- A coil spring presses a contact leaf down onto a fuse cap. This part keeps the spring in place and limits how far the leaf can drop once the cap has gone.
- Datum: top face of the leaf, z up.
- Leaf: 1.2 mm thick, with a 3.1 mm hole. This part is fixed there for good. Below the leaf, a pit 7 mm wide and 1.2 deep in the cap's top gives room.
- Spring: 7.5 mm inside, 22.8 long, standing on the leaf.
- Steel hood above: underside at z = 22.8, top at z = 24.8, hole 5.5 mm.
- Motion: the leaf swings on an 81 mm arm; it may drop 3.5 mm, no more.
- Load: the spring's 60 N, when the leaf hangs free.
- Outdoors, never serviced; 20,000 a year.

A headed stud does both jobs: its shank runs up through the coil, and its head stops on the hood. The shank is 28.3 mm long, which puts the head 3.5 mm above the hood when the fuse is shut. That gap is the leaf's permitted drop.

The shank is 4 mm thick and leaves 0.75 mm all round in the hood's hole, because the leaf tilts as it swings. The 7.5 mm head overlaps the hole by 1 mm all round.

At the bottom a 3 mm tenon passes through the leaf and is riveted over to 4.5 mm. The shoulder above it takes the riveting force. The set end is 0.7 mm high and stays inside the cap's pit. Strength isn't critical: 60 N on the tenon's 7 mm² is under 9 MPa. As the leaf tilts, the head lands on its outer rim, 3.75 mm off the axis, and the shank's lean puts that rim another 1.2 mm out from the tenon. The 297 N·mm of bending adds about 112 MPa in the tenon. Even soft 304 yields only at about 200 MPa.

Steps that only grow toward the head suit cold heading, the cheapest way at this volume. Stainless 304 is ductile enough to rivet and needs no coating.

CAD program (OpenSCAD, mm):

```openscad
/* Guide stud, drawn as riveted in the leaf. It is headed with a plain tenon, 3 mm thick and about 2.6 mm long, from which the tail is set. */

$fn = 96;

INSERT_Z = 256;
FLAT_T = 12;
HOOD_T = 2;
HOOD_TOP = INSERT_Z + FLAT_T / 2 + HOOD_T;
LEAF_T = 1.2;
SEAT_Z = 235;
DIMPLE_H = 3;
DIMPLE_TOP = SEAT_Z + LEAF_T + DIMPLE_H;
STUD_D = 4;
STUD_HEAD_D = 7.5;
STUD_HEAD_T = 1.6;
LEAF_DROP = 3.5;
HEAD_CHAMFER = 0.5;
TENON_D = 3;
TENON_HEAD_D = 4.5;
TENON_HEAD_T = 0.7;

// Each part is [across, long]. The shoulder, at z = 0, takes the force that sets the tail.
module shouldered_rivet(head, shank, tenon, tail) {
    top = shank[1] + head[1];
    bottom = -tenon[1] - tail[1];

    rotate_extrude()
        polygon([
            [0, bottom],
            [tail[0] / 2 - HEAD_CHAMFER, bottom],
            [tail[0] / 2, bottom + HEAD_CHAMFER],
            [tail[0] / 2, -tenon[1]],
            [tenon[0] / 2, -tenon[1]],
            [tenon[0] / 2, 0],
            [shank[0] / 2, 0],
            [shank[0] / 2, shank[1]],
            [head[0] / 2, shank[1]],
            [head[0] / 2, top - HEAD_CHAMFER],
            [head[0] / 2 - HEAD_CHAMFER, top],
            [0, top]
        ]);
}

shouldered_rivet(
    head = [STUD_HEAD_D, STUD_HEAD_T],
    shank = [STUD_D, HOOD_TOP + LEAF_DROP - DIMPLE_TOP],
    tenon = [TENON_D, LEAF_T],
    tail = [TENON_HEAD_D, TENON_HEAD_T]
);
```
